- Front half of a drone's tilting camera housing; a rear half meets it in the plane of the tilt axis.
- Datum: the tilt axis at mid-width; x across, y along the view with the lens toward -y, z up.
- Mount: cheeks with inner faces at x = ±11.7 and bores of 5.85 mm, which end at x = ±13.6. Leads and a 3 mm servo shaft pass through the pivots.
- The ground is 19.8 mm below the axis, and the camera turns from level to straight down.
- Camera module: 8.5 mm wide, 8.2 high, from 10.8 to 16 mm ahead of the axis; lens barrel 7.6 mm across, ending at 17.9.
- Servo: x = -8.6 to 4.4, 8.2 mm high, from 10.8 mm ahead of the axis to 5.2 behind; up to 0.03 N m.
- A cover plate 1 mm thick lies flush in the face, in a recess of 19.6 x 10.4 mm with 3.4 mm corners.
- The rear half's two screws, 1.4 mm, come at x = 7.3, z = ±3.9.
- Four lips of the rear half locate the two halves on each other at the end without screws. They reach 1.5 mm into this half, 0.03 mm inside its wall, above and below the servo at x = -10.4 to -6.3 and -4.9 to 1.3.
- 100,000 a year.

Length is what the ground limits. The face lies 18 mm from the axis and is 12.8 mm high. With a 0.8 mm chamfer its edge sweeps 18.9 mm, which leaves 0.9 mm.

The shell is black ABS, injection moulded and drawn along the view. Parting it through the tilt axis puts half of each pivot on this piece, so neither needs a slide for its outside. The pivots are 5.6 mm across with a 3.6 mm bore for shaft and leads. The sides stay 0.3 mm off the cheeks.

Walls are 1 mm. The front wall is 2 mm thick, so the recess for the plate still leaves 1 mm behind it. Ribs above and below the servo take its torque. With their draft of 0.5° they stand 0.07 mm off its front end and 0.16 mm off it at their rear ends, 10.3 mm further back, so it can rock by about 1.3° each way. A dab of neutral-cure silicone adhesive between each rib and the servo must take up this play at assembly. Two more ribs hold the module sideways. The screws' bosses sit at x = 7.3, beyond the servo's end, with 1.15 mm pilots in which the screws cut their thread.

The model, in FreeCAD:

```python
"""Camera front."""

import math
import FreeCAD as App
import Part
from FreeCAD import Vector

WALL = 1.0
DRAFT = 0.5


def lean(height, draft=DRAFT):
    return abs(height) * math.tan(math.radians(draft))


def outline(x0, x1, y0, y1, z, r=0):
    """An anticlockwise rectangular wire at z, with corners of radius r."""
    if not r:
        return Part.makePolygon([Vector(x0, y0, z), Vector(x1, y0, z), Vector(x1, y1, z), Vector(x0, y1, z), Vector(x0, y0, z)])
    k = r * (1 - math.sqrt(0.5))
    arcs = [
        (Vector(x0, y0 + r, z), Vector(x0 + k, y0 + k, z), Vector(x0 + r, y0, z)),
        (Vector(x1 - r, y0, z), Vector(x1 - k, y0 + k, z), Vector(x1, y0 + r, z)),
        (Vector(x1, y1 - r, z), Vector(x1 - k, y1 - k, z), Vector(x1 - r, y1, z)),
        (Vector(x0 + r, y1, z), Vector(x0 + k, y1 - k, z), Vector(x0, y1 - r, z)),
    ]
    edges = []
    for here, after in zip(arcs, arcs[1:] + arcs[:1]):
        edges.append(Part.Arc(*here).toShape())
        edges.append(Part.LineSegment(here[2], after[0]).toShape())
    return Part.Wire(edges)


def slab(x0, x1, y0, y1, z0, z1, on, draft=DRAFT):
    """A rectangle at z0, drawn to z1 and narrowing on the way."""
    (x0, x1), (y0, y1) = sorted((x0, x1)), sorted((y0, y1))
    by = lean(z1 - z0, draft)
    far = outline(x0 + by, x1 - by, y0 + by, y1 - by, z1)
    return Part.makeLoft([outline(x0, x1, y0, y1, z0), far], True, True).transformed(on.toMatrix())


def peg(d, z0, z1, on, at=(0, 0), draft=DRAFT):
    """A round boss, pin or hole, d across at z0 and narrowing toward z1."""
    r0, r1 = d / 2, d / 2 - lean(z1 - z0, draft)
    if z1 < z0:
        z0, z1, r0, r1 = z1, z0, r1, r0
    base = Vector(at[0], at[1], z0)
    if draft:
        solid = Part.makeCone(r0, r1, z1 - z0, base)
    else:
        solid = Part.makeCylinder(d / 2, z1 - z0, base)
    return solid.transformed(on.toMatrix())


FRONT = App.Placement(Vector(0, 0, 0), App.Rotation(Vector(1, 0, 0), 90))  # outlines in x and z; its depth runs toward the nose, so depth = -y
SIDE = App.Placement(Vector(0, 0, 0), App.Rotation(Vector(1, 1, 1), 120))  # outlines in y and z; its depth is x
CAMERA_L, CAMERA_FACE, CAMERA_BACK = 18, (11, 6.4, 4.6), (11.4, 7.5, 3.6)  # half width, half height, corner
FACE_CHAMFER, FACEPLATE, LENS_D = 0.8, (9.7, 5.1, 3.3), 7.6
TRUNNION_D, TRUNNION_BORE, TRUNNION_END = 5.6, 3.6, 13.2
CAMERA_SCREWS = [(7.3, 3.9), (7.3, -3.9)]  # x, z
SERVO_X, SERVO_Y, SERVO_H = (-8.6, 4.4), (-10.8, 5.2), 8.2
SERVO_RIBS, SERVO_RIB_T = (-5.6, 2), 1.4
MODULE_W = 8.5


def camera_section(size, z, depth=0.0):
    w, h, r = size
    return outline(depth - w, w - depth, depth - h, h - depth, z, r - depth)


def camera_nose(depth=0.0, past=0.0):
    sections = [camera_section(CAMERA_BACK, -past, depth), camera_section(CAMERA_FACE, CAMERA_L - 2 * depth, depth)]
    return Part.makeLoft(sections, True, True).transformed(FRONT.toMatrix())


def trunnions(y0, y1):
    """The halves of both hollow trunnions that lie between y0 and y1, and their bores."""
    inside = CAMERA_BACK[0] - WALL / 2
    between = Part.makeBox(40, y1 - y0, 18, Vector(-20, y0, -9))
    halves = [peg(TRUNNION_D, s * inside, s * TRUNNION_END, SIDE, draft=0).common(between) for s in (1, -1)]
    bores = [peg(TRUNNION_BORE, s * (inside - 0.8), s * (TRUNNION_END + 1), SIDE, draft=0) for s in (1, -1)]
    return halves, bores


halves, bores = trunnions(-9, 0)

part = camera_nose()
part = part.makeChamfer(FACE_CHAMFER, [e for e in part.Edges if e.CenterOfMass.y < -CAMERA_L + 0.01])
w, h, r = (size + 0.1 for size in FACEPLATE)
faceplate = Part.Face(outline(-w, w, -h, h, CAMERA_L - WALL, r)).extrude(Vector(0, 0, WALL + 0.5))
part = part.cut([camera_nose(WALL, 0.01), faceplate.transformed(FRONT.toMatrix())])

# bosses, and the ribs that hold the servo and the camera module
inside = [peg(3.2, CAMERA_L - 1.5, 0, FRONT, at) for at in CAMERA_SCREWS]
inside += [slab(x - SERVO_RIB_T / 2, x + SERVO_RIB_T / 2, s * (SERVO_H / 2 + 0.02), s * 8, CAMERA_L - 1.5, 0.5, FRONT) for x in SERVO_RIBS for s in (1, -1)]
inside += [slab(s * (MODULE_W / 2 + 0.05), s * (MODULE_W / 2 + 1.4), -2, 2, CAMERA_L - 1.5, 2.2 - SERVO_Y[0], FRONT) for s in (1, -1)]
inside += [slab(6.5, 8.1, s * 4.5, s * 8, CAMERA_L - 1.5, 0.3, FRONT) for s in (1, -1)]
inside += [slab(SERVO_X[1] + 0.1, 6.6, s * 3, s * 4.3, CAMERA_L - 1.5, 3, FRONT) for s in (1, -1)]
limit = camera_nose(WALL / 2)
part = part.fuse([s.common(limit) for s in inside] + halves).removeSplitter()

lens = peg(LENS_D + 0.2, CAMERA_L - 3, CAMERA_L + 1, FRONT, draft=0)
screws = [peg(1.15, -0.5, 5, FRONT, at) for at in CAMERA_SCREWS]
part = part.cut(bores + [lens] + screws)

result = part
Part.show(result)
```
